The shaft of a 750 W servo motor carries the rotor and drives a pulley or gearbox. Datum: the flange face, z rearward.

- Driven hub: 19 h6 to z -35, key 6 x 6 x 25 centred at z -20. Fitters must be able to draw the hub on.
- Lip seal for 20 mm, lip at z -1, wetted by water and oil.
- Front bearing: bore 20, z 4.5 to 16.5, held both ways; a 20 x 1.2 circlip sits in front.
- Rotor core: bore 22.00, from z 28, 35 ± 0.25 long, with an inward tab 3.8 wide and 1 high. A ring 2.5 thick sits at each end.
- Rear bearing: bore 15, z 67.5 to 76.5.
- Encoder hub: bore 8, 5 deep, seated at z 77.
- 392 N across at z -20, 147 N along, 7.16 N m peak, 3000 rpm.
- 30,000 a year.

Bending is worst at the front bearing's middle: 392 N × 30.5 mm = 12 N m, or 15 MPa on 20 mm. Any shaft steel would do for that. The seal's lip decides: its track has to be hardened, so I choose 42CrMo4. The shaft is turned, its keyways are milled, the seal's track is induction-hardened to at least 45 HRC, and then the track and the seats are ground between centres.

A collar of 25 mm is the stop for the front bearing on one side and for the rotor on the other. Behind it the diameters only fall, 22, 18, 15 and 8 mm, so everything there slides on from the rear. The rotor seat is 22.06 mm for a press fit, and a second keyway takes the core's tab. The seat is long enough for the longest core and both rings.

The bearing journals have 0.01 mm of interference. An undercut 0.2 mm deep at each bearing shoulder lets the grinding wheel run out. The front end has an M5 thread, 12.5 mm deep, to draw the hub on.

The model, in build123d:

```python
"""Shaft. Both keyways lie on +x."""

from math import radians, tan
from build123d import *

CHAMFER, EDGE_BREAK = 0.5, 0.3
TAP_DRILL = {3: 2.5, 4: 3.3, 5: 4.2, 8: 6.8}
LEAD_IN = 1
FRONT_BEARING, FRONT_BEARING_Z = (20, 42, 12, 27), 4.5  # 6004, located both ways
REAR_BEARING, REAR_BEARING_Z = (15, 32, 9, 20.4), 67.5  # 6002, floating
FRONT_BEARING_END = FRONT_BEARING_Z + FRONT_BEARING[2]
REAR_BEARING_END = REAR_BEARING_Z + REAR_BEARING[2]
SHAFT_GROOVE_D = 19
SHAFT_GROOVE_W = 1.3
STACK_Z, STACK_L = 28, 35  # each stack is built to its length within 0.25, a sheet more or less
STACK_END = STACK_Z + STACK_L
SHAFT_D, SHAFT_L, JOURNAL_Z = 19, 35, -4
CENTRE_ANGLE, END_CENTRE_D = 60, 6.5
END_THREAD, END_TAP, END_DRILL = 5, 12.5, 17  # draws a pulley on and holds it
STUB_CENTRE_D, STUB_PILOT_D, STUB_PILOT_L = 3.35, 1.6, 3.4  # DIN 332 A 1.6 x 3.35
KEY_W, KEY_L, KEY_Z, KEYWAY_DEPTH = 6, 25, -20, 3.5  # DIN 6885 A 6 x 6 x 25
COLLAR_D, ROTOR_SEAT_D, NECK_D, STUB_D, STUB_L = 25, 22, 18, 8, 4.5
BEARING_FIT, ROTOR_FIT, KEY_FIT = 0.01, 0.06, 0.03  # interference; journals k5, keyway P9
UNDERCUT = 0.2  # the grinding wheel's run-out at each bearing shoulder
TAB_W, TAB_H, TAB_PLAY = 4, 1, 0.1  # keys the laminations to the shaft
BALANCE_T = 2.5
STACK_ROOM = 0.3  # spare seat for a long stack
ROTOR_SEAT_Z, ROTOR_SEAT_END = STACK_Z - BALANCE_T, STACK_END + BALANCE_T + STACK_ROOM + LEAD_IN
TAB_WAY, TAB_FLOOR = (STACK_Z + EDGE_BREAK, ROTOR_SEAT_END + CHAMFER), ROTOR_SEAT_D / 2 - TAB_H - 2 * TAB_PLAY
HUB_Z = REAR_BEARING_END + CHAMFER
HUB_PLAY = 0.03


def lean(length, angle):
    return length * tan(radians(angle))


FRONT_JOURNAL_R, REAR_JOURNAL_R = (FRONT_BEARING[0] + BEARING_FIT) / 2, (REAR_BEARING[0] + BEARING_FIT) / 2
ROTOR_SEAT_R, STUB_R = (ROTOR_SEAT_D + ROTOR_FIT) / 2, (STUB_D - HUB_PLAY) / 2
SHAFT_END = HUB_Z + STUB_L
CLIP_GROOVE = (SHAFT_GROOVE_D, FRONT_BEARING_Z - SHAFT_GROOVE_W)  # diameter, front flank
FRONT_UNDERCUT = (FRONT_BEARING[0] - 2 * UNDERCUT, FRONT_BEARING_END - SHAFT_GROOVE_W)
REAR_UNDERCUT = (REAR_BEARING[0] - 2 * UNDERCUT, REAR_BEARING_Z)
SHAFT_FRONT = [
    (SHAFT_D / 2 - CHAMFER, -SHAFT_L), (SHAFT_D / 2, CHAMFER - SHAFT_L), (SHAFT_D / 2, JOURNAL_Z - LEAD_IN),
    (FRONT_JOURNAL_R, JOURNAL_Z), (FRONT_JOURNAL_R, FRONT_BEARING_END),
    (COLLAR_D / 2 - EDGE_BREAK, FRONT_BEARING_END), (COLLAR_D / 2, FRONT_BEARING_END + EDGE_BREAK),
]
SHAFT_REAR = [
    (STUB_R - EDGE_BREAK, SHAFT_END), (STUB_R, SHAFT_END - CHAMFER), (STUB_R, HUB_Z),
    (REAR_JOURNAL_R - EDGE_BREAK, HUB_Z), (REAR_JOURNAL_R, REAR_BEARING_END), (REAR_JOURNAL_R, REAR_BEARING_Z),
    (NECK_D / 2, REAR_BEARING_Z), (NECK_D / 2, ROTOR_SEAT_END),
    (ROTOR_SEAT_R - EDGE_BREAK, ROTOR_SEAT_END), (ROTOR_SEAT_R, ROTOR_SEAT_END - LEAD_IN), (ROTOR_SEAT_R, ROTOR_SEAT_Z),
    (COLLAR_D / 2, ROTOR_SEAT_Z),
]


def half_section(points, blends=(), radius=0):
    """The section of a round feature, through (radius, z) points; the points in blends are rounded."""
    with BuildSketch(Plane.XZ) as section:
        Polygon(*points, align=None)
        if blends:
            fillet([section.vertices().sort_by_distance((*point, 0))[0] for point in blends], radius)
    return section.sketch


def closed_at(radius, contour):
    """The section between a turned contour and a cylinder of this radius."""
    return half_section([(radius, contour[0][1]), *contour, (radius, contour[-1][1])])


def tapped_holes(places, z, thread, tap_depth, drill_depth):
    """Blind tapped holes that open toward +z."""
    with BuildPart() as holes:
        for diameter, depth in ((thread, tap_depth), (TAP_DRILL[thread], drill_depth)):
            with BuildSketch(Plane.XY.offset(z)):
                with Locations(*places):
                    Circle(diameter / 2)
            extrude(amount=-depth)
    return holes.part


def centre_hole(mouth, bore):
    """The cone that a grinder's centre runs in; it opens toward +z at z = 0."""
    with BuildPart() as centre:
        Cone(bore / 2, mouth / 2, lean((mouth - bore) / 2, 90 - CENTRE_ANGLE / 2), align=(Align.CENTER, Align.CENTER, Align.MAX))
    return centre.part


end_centre, stub_centre = centre_hole(END_CENTRE_D, TAP_DRILL[END_THREAD]), centre_hole(STUB_CENTRE_D, STUB_PILOT_D)
end_thread = tapped_holes([(0, 0)], 0, END_THREAD, END_TAP, END_DRILL)
with BuildPart() as shaft:
    revolve(closed_at(0, SHAFT_FRONT + SHAFT_REAR[::-1]), Axis.Z)
    with Locations(Plane.YX.offset(SHAFT_L)):
        add([end_centre, end_thread], mode=Mode.SUBTRACT)
    with Locations((0, 0, SHAFT_END)):
        add(stub_centre, mode=Mode.SUBTRACT)
        Hole(STUB_PILOT_D / 2, STUB_PILOT_L)
    for diameter, z in (CLIP_GROOVE, FRONT_UNDERCUT, REAR_UNDERCUT):
        revolve(closed_at(COLLAR_D, [(diameter / 2, z), (diameter / 2, z + SHAFT_GROOVE_W)]), Axis.Z, mode=Mode.SUBTRACT)
    with BuildSketch(Plane.YZ.offset(SHAFT_D / 2 - KEYWAY_DEPTH)):
        with Locations((0, KEY_Z)):
            SlotOverall(KEY_L, KEY_W - KEY_FIT, rotation=90)
    extrude(amount=KEY_W, mode=Mode.SUBTRACT)
    with BuildSketch(Plane.YZ.offset(TAB_FLOOR)):
        with Locations((0, sum(TAB_WAY) / 2)):
            SlotCenterToCenter(TAB_WAY[1] - TAB_WAY[0], TAB_W, rotation=90)
    extrude(amount=TAB_W, mode=Mode.SUBTRACT)

result = shaft.part
```
